Both ends of a pine amplifier cabinet need a hard-wearing skin, 300 pieces a year. The cabinet is 600 mm wide, 595 mm high and 250 mm deep, with walls 18 mm thick and outer edges rounded to 12 mm. The skins of the top and bottom stop 263.4 mm from its middle. Inside each end stand two upright battens, at least 19 mm wide from the wall. The front one's face is 35 mm behind the front edge, and the rear one's is 8 mm ahead of the rear edge. Front and rear panels are screwed against these faces and must not buzz; they leave 2 mm at each side wall. The amplifier is carried, scuffed and stacked in vans.

The skin has to go round three-way rounded corners and finish where nothing catches its edge. A 1 mm cloth, wrapped over the end and glued, does that and takes half of the 2 mm beside the panels. A flat cloth has a 90° wedge too much at each of the four corners. The wedge is cut out, and the cut edges are butted and glued down on the cabinet's front and rear rims; the model doesn't show these joints.

It runs 36 mm onto the top and bottom, past the 12 mm rounding, so the seam lies on a flat face. There it stops 264 mm from the middle, 0.6 mm short of the next cloth. At front and rear it turns inside, along the wall and onto the battens, covering 18 mm of their faces. The panels then clamp on cloth, not bare wood, which stops buzz. The shape is the same top and bottom, so one pattern covers either end.

The model, in CadQuery:

```python
"""Side covering. Runs round both corners to the seams, and is turned in onto the cleats, where it stops buzz."""

import cadquery as cq

WIDTH, HEIGHT, DEPTH, WALL, EDGE_R = 600, 595, 250, 18, 12
CLOTH = 1
SEAM_X = 264
INSIDE_W, INSIDE_H = WIDTH - 2 * WALL, HEIGHT - 2 * WALL
PLY = 12
BORDER_H = 6
BAFFLE_Y = 2 * PLY + BORDER_H + 3 * CLOTH
CLEAT = 20
REAR_PLY = 6
CLEAT_YS = (BAFFLE_Y + 2 * CLOTH + CLEAT / 2, DEPTH - REAR_PLY - 2 * CLOTH - CLEAT / 2)


def shell_end(grow):
    """The glued-up shell with its cleats, as the side covering meets it."""
    shell = (
        cq.Workplane("XY", origin=(0, DEPTH / 2, 0))
        .box(WIDTH + 2 * grow, DEPTH + 2 * grow, HEIGHT + 2 * grow)
        .edges()
        .fillet(EDGE_R + grow)
    )
    for y, s in zip(CLEAT_YS, (-1, 1)):
        opening = cq.Workplane("XY", origin=(0, y + s * (CLEAT / 2 + grow + DEPTH / 2), 0)).box(
            INSIDE_W - 2 * grow, DEPTH, INSIDE_H - 2 * grow
        )
        shell = shell.cut(opening)
    return shell


beyond_seam = cq.Workplane("YZ", origin=(SEAM_X, 0, 0)).rect(3 * DEPTH, 2 * HEIGHT).extrude(WIDTH)

covering = shell_end(CLOTH).cut(shell_end(0)).intersect(beyond_seam)

result = covering
```
